Two robots stand on a hollow steel beam inside a welded table frame. This piece joins each end of the beam to the frame. Fifty a year.

Datum: the frame's middle at floor level, u along the side of the frame, v up.
- Beam: box section 150 wide, 250 high, wall 10, centred at u 175, v 485. It ends square and is cut to suit your piece.
- Frame: a low rail from v 125 to 205 and a top rail from v 725 to 785, their inner faces in one plane. Corner posts leave 527 free along the rails, centred on u 0.

When the robots brake together, each end passes on 2.1 kN·m of twist about the beam's axis, besides about 3 kN of weight. Stiffness matters more than strength. The frame is welded and painted as one, and people reach inside it.

The twist has to become a pair of level forces, one in each rail. A flat plate standing against both rails does that in its own plane, where it is stiffest. I cut it by laser from 10 mm S235, as thick as the beam's wall, and weld it to the beam and both rails.

It runs from v 175 to 755 and laps each rail by 30 mm. Between the laps' middles lie 550 mm, so 2.1 kN·m becomes 3.8 kN at each rail. At 520 mm wide it nearly fills the space between the posts. That gives long welds and still leaves 10 mm beside the beam, which sits off centre.

The plate closes the beam's end, so a 30 mm hole at the beam's centre lets hot air out during welding. Corners are rounded to 10 mm and edges broken by 0.4 mm for hands.

The model, in CadQuery:

```python
"""Beam end. Takes the beam's twist into a low and a top rail; drawn upright in x and y."""

import cadquery as cq

EDGE_BREAK = 0.4  # on cut edges that a hand meets
FRAME_TOP = 785
FRAME_LOW = 125
TOP_RAIL_H = 60
LOW_RAIL_H = 80
MOUNT_Z = 630  # where the two robots stand
BEAM_X = 175
BEAM = (150, 250)
BEAM_END_T = 10
BEAM_END_W = 520
BEAM_END_LAP = 30
PEDESTAL_T = 20

low = FRAME_LOW + LOW_RAIL_H - BEAM_END_LAP
top = FRAME_TOP - TOP_RAIL_H + BEAM_END_LAP

result = (
    cq.Workplane("XY", origin=(0, low, 0))
    .box(BEAM_END_W, top - low, BEAM_END_T, centered=(True, False, False))
    .edges("|Z")
    .fillet(10)
    .faces("|Z")
    .edges()
    .chamfer(EDGE_BREAK)
    .faces(">Z")
    .workplane(origin=(BEAM_X, MOUNT_Z - PEDESTAL_T - BEAM[1] / 2, 0))
    .hole(30)  # vents the beam
)
```
